This lid closes a robot vacuum's PC dustbin for good, 50 mm above the floor, on an outline that runs from a flat front, 69.6 mm behind the robot's centre and 197 mm wide, to 117 mm each side at y = 109 and round an arc of 160 mm radius; the front 2 mm belong to a door that must stay free, and the rest is the bin's rim, which also runs round the latch's shaft, 43 mm wide and from y = 137 to the rear; two posts of the bin with 3.5 mm bores end at the rim's height at x = ±66, y = 141.7; the bay above is free to z = 66.5. It takes a lift-out filter tray, 131.3 × 48.3 mm, centred at y = 98.1 with its underside at z = 43.9 and filters up to z = 55.8, whose clean air leaves through the front, inside a seal that touches along a 107 × 8 mm rectangle centred at z = 58.5. A cover turns 150° on a 3 × 50 mm pin at x = 72, z = 63.5, a 6 × 3 mm magnet sits at x = −88, y = 75.6, a 32 mm wide latch slides 4 mm down at y = 149.5, suction is 1 kPa, and 200,000 lids are needed a year.

PC welds to the PC bin by ultrasound, which makes the seam tight without glue or screws. A ridge 0.6 mm wide and 0.4 mm high runs along the rim and round the latch's shaft, and melts first. Two pins drop into the bin's posts to place the lid.

The top lies at z = 66, 0.5 mm under the bay's roof. The side and rear walls are about 2.6 mm thick, the top 2.4 mm, and the front wall 2.3 mm at its ends but 3.9 mm before the filter well, where the two walls are one.

The filter well hangs from the top to a ledge at z = 43.9. Air rises through the filters, so the port has to lie above them: 104 × 5.2 mm, from z = 56 to 61.2, inside the seal's line. A slide forms it.

The hinge's pin snaps into two sprung jaws, between end ribs. Beside them a recess lets the cover lie open at 150°. The magnet has its own bored boss, open below, and the latch a shaft closed off from the dirt.

CAD program (CadQuery, mm):

```python
"""Bin lid. Welded onto the bin by ultrasound. The filter tray comes out of its well for washing."""

import math
import cadquery as cq

SIDES = (1, -1)  # left, right
DRAFT = 0.6
RIDGE_W, RIDGE_H, RIDGE_ANGLE = 0.6, 0.4, 60  # energy directors of the ultrasonic welds, drawn as moulded: they melt into the seam
DUCT_HALF = 55
BAY_HALF = 98
BIN_Y = 69.6
BIN_R = 160.3
BIN_Z = 50
LID_Z = 66
BIN_POST = (66, 141.7)
BIN_DOOR_T = 2
BIN_FRONT = BIN_Y + BIN_DOOR_T + 0.15
LATCH_Y = 149.5
LATCH_HALF = 16
SHAFT_HALF = 21.7
SHAFT_Y = 137
FILTER_HALF, FILTER_Y, FILTER_Z = 66, (73.6, 122.6), 45.3
FILTER_MID = sum(FILTER_Y) / 2
TRAY_FLOOR = 1.4
COVER_HINGE, COVER_OPEN = (72, LID_Z - 2.5), 150  # x and z of its pin, and the angle at which it lies on the lid
HINGE_HALF = 18
HINGE_JAW = 5
HINGE_PIN = 50
MAGNET = (-88, 75.6)
MAGNET_Z = 51


def rect(width, height, r=0):
    sketch = cq.Sketch().rect(width, height)
    return sketch.vertices().fillet(r) if r else sketch


def prism(x0, x1, y0, y1, z0, z1, r=0, draft=DRAFT):
    """A rectangle extruded from z0 to z1. It narrows toward z1 by the draft."""
    plane = cq.Workplane("XY", origin=((x0 + x1) / 2, (y0 + y1) / 2, z0))
    return plane.placeSketch(rect(x1 - x0, y1 - y0, r)).extrude(z1 - z0, taper=draft)


def peg(d, at, z0, z1, draft=DRAFT):
    h = abs(z1 - z0)
    return cq.Solid.makeCone(d / 2, d / 2 - h * math.tan(math.radians(draft)), h, cq.Vector(*at, z0), cq.Vector(0, 0, math.copysign(1, z1 - z0)))


def hole(d, at, z0, z1):
    return cq.Workplane("XY", origin=(*at, z0)).circle(d / 2).extrude(z1 - z0)


def block(x0, x1, y0, y1, z0, z1):
    return cq.Workplane("XY", origin=(x0, y0, z0)).box(x1 - x0, y1 - y0, z1 - z0, centered=False)


def bin_upper(z0, z1, inset=0, front=BIN_Y - 3, draft=DRAFT, out=0):
    """The bin's outline from the front edge back; out widens it evenly."""
    side = BAY_HALF - 1.1 * inset + 18.6
    corner = side - 19.6 * (109 - front) / (109 - (BIN_Y - 3))
    outline = (
        cq.Workplane("XY", origin=(0, 0, z0))
        .polyline([(corner, front), (side, 109), (side, 170), (-side, 170), (-side, 109), (-corner, front)])
        .close()
    )
    if out:
        outline = outline.offset2D(out, "intersection")
    return outline.extrude(z1 - z0, taper=draft).intersect(peg(2 * (BIN_R - inset + out), (0, 0), z0, z1, draft))


def latch_shaft(z0, z1, inset=0, draft=DRAFT):
    """It runs out through the bin's round wall."""
    return prism(inset - SHAFT_HALF, SHAFT_HALF - inset, SHAFT_Y + inset, 170, z0, z1, 4 - inset, draft)


def filter_well(z0, z1, out=0, draft=DRAFT):
    return prism(-FILTER_HALF - out, FILTER_HALF + out, FILTER_Y[0] - out, FILTER_Y[1] + out, z0, z1, max(3 + out, 0.5), draft)


def filter_cover_ends(z0, z1, out=0):
    """A finger tab at one end and the hinge's ear at the other."""
    return prism(-FILTER_HALF - 7 - out, COVER_HINGE[0] - 2.2 + out, FILTER_MID - HINGE_HALF - out, FILTER_MID + HINGE_HALF + out, z0, z1, 0.5, 0)


def hinge_recess(z0, z1, out=0):
    """The open cover lies on its far edge."""
    edge = COVER_HINGE[0] + (LID_Z - COVER_HINGE[1]) * math.tan(math.radians(COVER_OPEN / 2)) + 0.1
    return prism(FILTER_HALF + 2.2 - out, edge + out, FILTER_Y[0] - 1.7 - out, FILTER_Y[1] + 1.7 + out, z0, z1)


def lid_port():
    plane = cq.Workplane("XZ", origin=(0, BIN_Y - 1, (56 + 61.2) / 2))
    return plane.placeSketch(rect(2 * (DUCT_HALF - 3), 61.2 - 56, 1)).extrude(-(FILTER_Y[0] + 1 - (BIN_Y - 1)), taper=1)


def weld_ridge():
    """The energy director runs along the middle of the bin's rim and round the latch's shaft."""
    angle, tip = RIDGE_ANGLE / 2, BIN_Z - RIDGE_H
    slant = RIDGE_H * math.tan(math.radians(angle))
    outer, inner = 1 - RIDGE_W / 2, 1 + RIDGE_W / 2
    within = bin_upper(tip, BIN_Z, inner, draft=angle, out=slant).cut(latch_shaft(BIN_Z, tip, outer, angle))
    return (
        bin_upper(BIN_Z, tip, outer, BIN_FRONT + 0.5, angle)
        .cut(within)
        .cut(latch_shaft(tip, BIN_Z, inner - slant, angle))
    )


FINGER_NOTCH, FINGER_NOTCH_Z, HINGE_FLOOR = (-FILTER_HALF - 10, FILTER_MID), LID_Z - 4.2, LID_Z - 6.5

ledge, (x, z) = FILTER_Z - TRAY_FLOOR, COVER_HINGE

lid = (
    bin_upper(BIN_Z, LID_Z, -0.27)
    .cut(block(-120, 120, 60, BIN_Y, 0, 70))
    .cut(bin_upper(BIN_Z, LID_Z - 2.4, 2.3, BIN_Y + 2.3))
)

# the shaft widens toward the lid
shaft_flare = (LID_Z - 1 - BIN_Z) * math.tan(math.radians(DRAFT))
lid = (
    lid.union(filter_well(LID_Z - 1, ledge - 1.8, 2))
    .union(filter_well(LID_Z - 1, LID_Z - 3, 1.3 + 1.6, 0))
    .union(filter_cover_ends(LID_Z - 1, LID_Z - 3, 1.6))
    .union(latch_shaft(LID_Z - 1, BIN_Z, -shaft_flare).intersect(peg(2 * (BIN_R - 0.6), (0, 0), LID_Z - 1, BIN_Z)))
    .union(block(-FILTER_HALF + 2, FILTER_HALF - 2, BIN_Y + 1, FILTER_Y[0], BIN_Z, LID_Z - 1))
    .union(peg(8.8, MAGNET, LID_Z - 1, MAGNET_Z))
    .union(peg(15.6, FINGER_NOTCH, LID_Z - 1, FINGER_NOTCH_Z - 1.8))
    .union(hinge_recess(LID_Z - 1, HINGE_FLOOR - 1.8, 1.8))
)
for s in SIDES:
    at = (s * BIN_POST[0], BIN_POST[1])
    lid = lid.union(peg(4.8, at, LID_Z - 1, BIN_Z)).union(hole(3.3, at, BIN_Z - 3, BIN_Z))

lid = (
    lid.cut(filter_well(LID_Z, ledge, 0.1))
    .cut(filter_well(ledge, 40, -2, 0))
    .cut(prism(-FILTER_HALF - 1.5, FILTER_HALF + 1.5 + 0.7, FILTER_Y[0] - 1.5, FILTER_Y[1] + 1.5, LID_Z - 1.6, LID_Z, 4.5, 0))
    .cut(filter_cover_ends(LID_Z - 1.6, LID_Z, 0.2))
    .cut(lid_port())
    .cut(latch_shaft(BIN_Z, LID_Z - 2, 1.7).intersect(peg(2 * (BIN_R - 1.7), (0, 0), BIN_Z, LID_Z - 2)))
    .cut(prism(-LATCH_HALF - 0.4, LATCH_HALF + 0.4, 155, 165, BIN_Z - 1, LID_Z - 2))
    .cut(block(-11.4, 11.4, LATCH_Y + 0.85, 157.2, 60, 70))
    .cut(peg(12, FINGER_NOTCH, LID_Z, FINGER_NOTCH_Z))
    .cut(hinge_recess(LID_Z, HINGE_FLOOR))
    .cut(hole(6.1, MAGNET, MAGNET_Z, MAGNET_Z + 3))
    .cut(peg(4.8, MAGNET, MAGNET_Z, LID_Z - 2.4))
)

# the hinge's pin snaps in here
jaw_y = FILTER_MID + HINGE_HALF + 0.3
jaws = (
    block(x - 2.55, x + 2.55, jaw_y, jaw_y + HINGE_JAW, HINGE_FLOOR - 1, z + 2)
    .cut(block(x - 1.2, x + 1.2, jaw_y, jaw_y + HINGE_JAW, HINGE_FLOOR, LID_Z))
    .cut(cq.Workplane("XZ", origin=(x, jaw_y, z)).circle(3.05 / 2).extrude(-HINGE_JAW))
)
# ribs at its ends
ribs = block(x - 1, x + 1, FILTER_MID + HINGE_PIN / 2 + 0.3, FILTER_MID + HINGE_PIN / 2 + 2, HINGE_FLOOR - 1, z + 2)
for hinge_part in (jaws, ribs):
    lid = lid.union(hinge_part).union(hinge_part.mirror("XZ", (0, FILTER_MID, 0)))

result = lid.union(weld_ridge())
```
